- Turned by a hand lever, it clamps a lift-off magazine down on its seat and away from the lever. 400 a year, two per machine.
- Datum: the turning axis, on the crossbar's face toward the magazine, in mm.
- Crossbar: 6 thick, bore 8.00. A wave washer takes 0.85 between it and the cam and gives 100 N; a 1.6 nylon washer lies on the outer face.
- Magazine: its face is 7.5 from the crossbar. A hardened 6 mm screw stands out of it, 3 above the axis, with a 45° cone 2.25 long whose base is 6.25 from the crossbar. That is 0.2 further out than where the locked cam would just touch it, so the lever comes off the nylon washer and the cone takes the wave washer's force.
- Open, the screw must leave straight upward. A 90° turn must draw it down by about 0.8.
- Stop: 3 mm pin, 10 to the side of the axis.
- An inductive sensor, 11.6 out on the other side, must see metal only near the locked end.
- Lever: 4 mm steel pin, up to 20 N at 28 from the axis.

One quarter turn has to catch the screw's cone, pull it down and press it away. A pocket set 0.9 mm off the axis does this. Its 45° flank meets the cone, and its upper edge comes down from 6.84 to 6.0 mm above the axis as the cam turns. With a 45° flank, the washer's 100 N toward the magazine gives about as much downward, less friction.

A slot leads from the pocket to the rim. Upright, its 8.4 mm mouth lets the 6 mm screw out.

The cam is turned from 42CrMo4, then milled and blackened; a hard cone rubbing under load would score aluminium. The disc is 22 mm across and 5.6 mm thick, which leaves 1.05 mm to the magazine and 2.1 mm of steel behind the pocket.

Two notches are cut in the rim. The ends of one meet the stop pin after 90 degrees. The other faces the sensor until the cam is well past halfway. The lever is pressed through the shaft against the nylon washer, so it also keeps the cam in its bore.

The model, in build123d:

```python
"""Holder cam. The pocket's sloping flank draws the screw's cone down and away, which clamps both sides of the magazine.

Drawn open, with the lever upright along y. The origin is on the turning axis, on the cam's face toward the magazine,
6.45 from the crossbar's face; z points to the crossbar and the lever, x to the stop pin.
"""

from build123d import *

WAVE_GAP = 0.85
CAM_R = 11
CAM_T = 5.6
CAM_D = 8
CAM_NOTCH = 8.3
CAM_PIN = 10
CAM_FLAG = 55
CAM_POCKET, CAM_SLOT, CAM_FLANK, CAM_DEPTH, CAM_THROW = 4.4, 3.4, 2.5, 3.5, 0.9
BRIDGE_T = 6
NYLON_T = 1.6
LEVER_D = 4
LEVER_OUT = CAM_T + WAVE_GAP + BRIDGE_T + NYLON_T + LEVER_D / 2
LOCKED = 90
DOWEL_FIT = 0.02                                # holes for dowel pins are reamed so much under
FACING = {"+z": Rot(0, 0, 0), "-z": Rot(180, 0, 0), "-y": Rot(90, 0, 0), "+y": Rot(-90, 0, 0), "+x": Rot(0, 90, 0), "-x": Rot(0, -90, 0)}
CUT = Mode.SUBTRACT


def spots(points, level=0, out="+z"):
    """Places on the face that looks toward `out` at that level; the points give the other two axes."""
    k = "xyz".index(out[1])
    return [Pos(*p[:k], level, *p[k:]) * FACING[out] for p in points]


def drill(places, d, depth):
    with Locations(*places):
        Cylinder(d / 2, depth, align=(Align.CENTER, Align.CENTER, Align.MAX), mode=CUT)


def turned(*profile):
    """A profile of (radius, z), revolved about z."""
    with BuildSketch(Plane.XZ) as section:
        Polygon(*profile, align=None)
    revolve(section.sketch, Axis.Z)


def cam_notches():
    """Two gaps in the cam's rim: the ends of one meet the stop pin, the other has passed the sensor when it is locked."""
    with BuildSketch() as notches:
        for start, sweep in ((0, LOCKED), (180, CAM_FLAG)):
            SlotArc(Edge.make_circle(CAM_PIN, start_angle=start, end_angle=start + sweep), 2 * (CAM_PIN - CAM_NOTCH))
    return notches.sketch


def cam_pockets():
    """An off-centre pocket, and the slot by which the magazine's screw leaves it when the lever is upright."""
    with BuildSketch() as pocket, Locations((CAM_THROW, 0)):
        Circle(CAM_POCKET)
    with BuildSketch() as slot, Locations((0, CAM_R / 2 + 1)):
        SlotCenterToCenter(CAM_R + 2, CAM_SLOT, rotation=90)
    return pocket.sketch, slot.sketch


with BuildPart() as cam:
    r, end = CAM_D / 2 - 0.025, LEVER_OUT + 4
    turned((0, 0), (CAM_R, 0), (CAM_R, CAM_T), (r, CAM_T), (r, end - 0.5), (r - 0.5, end), (0, end))
    for pocket in cam_pockets():
        extrude(pocket, CAM_DEPTH, dir=(0, 0, 1), mode=CUT)
        extrude(offset(pocket, CAM_FLANK, mode=Mode.PRIVATE), CAM_FLANK, dir=(0, 0, 1), taper=45, mode=CUT)
    extrude(cam_notches(), CAM_T, dir=(0, 0, 1), mode=CUT)
    drill(spots([(0, LEVER_OUT)], CAM_D / 2, "+y"), LEVER_D - DOWEL_FIT, CAM_D)

result = cam.part
```
